A cable loom 9.5 mm thick lies flat on the floor of a wafer prober's base and must slide there smoothly as the stage steps; 150 sliding surfaces a year are needed, for a room at 18 to 28 °C. Measured right (x) and back (y) from the front left of four M3 holes in the base's ribs, the others lie at (0,34), (140,86) and (280,86), and the ribs' level tops run along x 0, 140 and 280 and along y −16 and 34. From a fixed tie mount, 16×10 mm, at (98,60) the loom runs right, turns round to the front and ends on the stage, which carries that end along y −36 from x −11 to 262; the bend reaches x 314, and there is room from x −12 to 318, from y −48 to 94 and 8 mm above the ribs.

The loom would catch on the bare ribs, so one flat sheet bridges them. I take 3 mm acetal, on which the loom slides without grease, and cut it by laser, since it has only an outline and four holes. It carries nothing but the loom's own weight.

The sheet measures 326 x 138 mm. That reaches from within 1 mm of the left end of the moving end's travel to 2 mm past the line of the bend. At the rear left a notch of 122 x 46 mm goes round the fixed tie mount, 6 mm clear at its right end and 9 mm in front of it.

The 3.4 mm holes take M3 button heads, which stand about 1.7 mm proud. They lie out of the loom's way: the left pair at least 36 mm behind the moving leg, the rear pair 26 mm behind the fixed one. All corners have a 5 mm radius.

CAD program (CadQuery, mm):

```python
"""Glide sheet. Its underside lies on z = 0, and its front left hole, the brief's datum, at (130, 222). Its notch leaves room for the tie mount at the loom's fixed end"""

import cadquery as cq


def grid(us, vs):
    return [(u, v) for u in us for v in vs]


CLEAR = {2.5: 2.9, 3: 3.4, 4: 4.5, 5: 5.5, 6: 6.6, 8: 9}
MIDDLE_RIBS = (130, 270, 410)
GLIDE_T = 3
GLIDE_SHEET, GLIDE_NOTCH = (120, 446, 176, 314), (242, 268)
GLIDE_SCREWS = grid(MIDDLE_RIBS[:1], (222, 256)) + grid(MIDDLE_RIBS[1:], (308,))

(x0, x1, y0, y1), (x, y) = GLIDE_SHEET, GLIDE_NOTCH
sheet = (
    cq.Workplane("XY")
    .polyline([(x0, y0), (x1, y0), (x1, y1), (x, y1), (x, y), (x0, y)])
    .close()
    .extrude(GLIDE_T)
    .edges("|Z")
    .fillet(5)
    .faces(">Z")
    .workplane(origin=(0, 0, GLIDE_T))
    .pushPoints(GLIDE_SCREWS)
    .hole(CLEAR[3])
)

result = sheet
```
